A robot's base motor hangs on a carrier plate under the base's aluminium deck. We need the spacer that joins plate to deck and leads the motor's heat up into the casting. Two go in each robot, one on each side, so 6,000 a year.

Take the robot's vertical axis as datum. Deck and carrier are 10 mm apart. Two M5 screws pass up through carrier and spacer into the deck, at radius 61 mm, at 100° and 130°. The deck's underside is machined flat only out to radius 67. Inside, the heads of other screws reach out to radius 54.3. The belt pulls the carrier sideways with up to 250 N, shared by both spacers. The space is dry and closed.

The spacer must be a good conductor, flat on both faces, and fit a curved strip between radius 54.3 and 67. I take 10 mm 5052-H32 plate, laser-cut to outline, so plate thickness sets the height, and drill the two holes at 5.5 mm.

The outline is an arc-shaped slot on the 61 mm radius, 11 mm wide, with round ends about the screws. It spans radius 55.5 to 66.5: clear of the screw heads, and wholly on the machined face. Each hole keeps 2.75 mm of metal round it.

About 400 mm² is left to carry heat. Ten watts through one block cost 10 × 0.010 / (138 × 0.0004) = 1.8 K. The belt's pull is small beside the friction under two tightened M5 screws.

CAD program (build123d, mm):

```python
"""Saddle block."""

import math
from collections import namedtuple
from build123d import *

PITCH = {3: 0.5, 4: 0.7, 5: 0.8, 6: 1, 8: 1.25}
CLEARANCE = {3: 3.4, 4: 4.5, 5: 5.5, 6: 6.6, 8: 9, 10: 11}
DRILL_POINT = 140
Holes = namedtuple("Holes", "plane points d depth kind through point", defaults=("drill", False, DRILL_POINT))


def top(z, x=0):
    return Plane((x, 0, z), (1, 0, 0), (0, 0, 1))


def polar(r, angle):
    return r * math.cos(math.radians(angle)), r * math.sin(math.radians(angle))


DECK_UNDER = 160
DECK_TOP = 173
SADDLE_R, SADDLE_ANGLES = 61, (100, 130)  # where motor 1's saddle hangs under the deck
SADDLE_TAPS = Holes(top(DECK_TOP), [polar(SADDLE_R, s * a) for s in (1, -1) for a in SADDLE_ANGLES], 5, DECK_TOP - DECK_UNDER, "tap", True)
SWIVEL_PLATE = 10
SADDLE_EAR = 5.5
SADDLE_HOLES = Holes(top(SWIVEL_PLATE), SADDLE_TAPS.points, CLEARANCE[5], SWIVEL_PLATE, through=True)
BLOCK_HOLES = SADDLE_HOLES._replace(points=SADDLE_TAPS.points[:2])


def chamfered(corners):
    """The points of a turned section from its corners (radius, z) or (radius, z, chamfer)."""
    points = []
    for k, (r, z, *size) in enumerate(corners):
        for other in (corners[k - 1], corners[(k + 1) % len(corners)]) if size else ():
            share = size[0] / math.hypot(other[0] - r, other[1] - z)
            points.append((r + (other[0] - r) * share, z + (other[1] - z) * share))
        if not size:
            points.append((r, z))
    return points


def half_section(corners, plane=Plane.XY):
    """Half the section of a round piece whose axis is the plane's normal."""
    with BuildSketch() as sketch:
        with BuildLine():
            Polyline(*chamfered(corners), close=True)
        make_face()
    return plane * (Plane.XZ * sketch.face())


def pilot_hole(holes):
    """Diameter and full depth of the drill that starts these holes."""
    if holes.kind == "tap":
        return round(holes.d - PITCH[holes.d], 1), holes.depth + 2 * PITCH[holes.d]
    return (round(holes.d - 0.2, 1), holes.depth + 1) if holes.kind == "ream" else (holes.d, holes.depth)


def drill(*patterns):
    """Cuts patterns of holes in the part being built."""
    cutters = []
    for holes in patterns:
        d, depth = pilot_hole(holes)
        corners = [(0, 0), (holes.d / 2, 0), (holes.d / 2, -holes.depth)]
        if holes.through or holes.kind == "counterbore":
            corners += [(0, -holes.depth)]
        else:
            corners += [(d / 2, -holes.depth), (d / 2, -depth)] * (d < holes.d) + [(0, -depth - d / 2 / math.tan(math.radians(holes.point / 2)))]
        cutter = Solid.revolve(half_section(corners), 360, Axis.Z)
        cutters += [holes.plane * Pos(*point) * cutter for point in holes.points]
    add(cutters, mode=Mode.SUBTRACT)


with BuildPart() as spacer:
    with BuildSketch():
        with BuildLine(mode=Mode.PRIVATE):
            middle = CenterArc((0, 0), SADDLE_R, SADDLE_ANGLES[0], SADDLE_ANGLES[1] - SADDLE_ANGLES[0])
        SlotArc(middle, 2 * SADDLE_EAR)
    extrude(amount=SWIVEL_PLATE)
    drill(BLOCK_HOLES)

result = spacer.part
```
